The smooth back of a 9 mm wide toothed belt runs over this roller, at 2 m/s and with up to 45 N, in the drive of an electric gripper. It turns on two 625 bearings, 16 mm across and 5 mm wide, side by side on a fixed M5 screw. The belt's back passes 10 mm from the axis, and the belt is centred on the joint between the bearings. The inner rings sit on an 8 mm boss that stands 2.1 mm above a flat arm, and nothing may rub there. The roller must not creep off its bearings in either direction. 200 a year are needed, for dry indoor use.

It is a plain sleeve, so I turn it from 6061 bar, with bore and outside cut in one clamping to run true. At 20 mm across it turns at about 1,900 rpm.

The bore is 15.99 mm, a light press on the bearings' outer rings, with a wall of 2 mm. It is 10 mm deep for the pair. At the arm's end a lip, 0.8 mm thick, closes in to 14 mm. If the press fit ever slips, the lip meets the bearings in one direction and the arm in the other, so the roller can't leave.

The lip's bore clears the 8 mm boss by 3 mm all round, and its face stays 1.3 mm off the arm. The outside is 10.8 mm long, so the 9 mm belt has at least 0.5 mm of roller past each edge. A 0.4 mm chamfer leads the bearings in.

The model, in FreeCAD:

```python
"""Tensioner roller. Its lip lies between the bearings and the arm, so it cannot walk off either way."""

import FreeCAD as App
import Part
from FreeCAD import Vector

LEAD_IN = 0.4
ROLLER_D = 20
ROLLER_LIP = 0.8
ROLLER_LIP_D = 14
IDLER_D = 16
IDLER_W = 5
IDLER_SEAT_D = IDLER_D - 0.01  # N7


def turned(*profile):
    """Revolves an outline of (radius, z) points about z."""
    points = [Vector(r, 0, z) for r, z in profile]
    outline = Part.Face(Part.makePolygon(points + points[:1]))
    return outline.revolve(Vector(0, 0, 0), Vector(0, 0, 1), 360)


seat, deep = IDLER_SEAT_D / 2, 2 * IDLER_W
roller = turned((seat + LEAD_IN, 0), (ROLLER_D / 2, 0), (ROLLER_D / 2, deep + ROLLER_LIP), (ROLLER_LIP_D / 2, deep + ROLLER_LIP), (ROLLER_LIP_D / 2, deep), (seat, deep), (seat, LEAD_IN))

result = roller
Part.show(result)
```
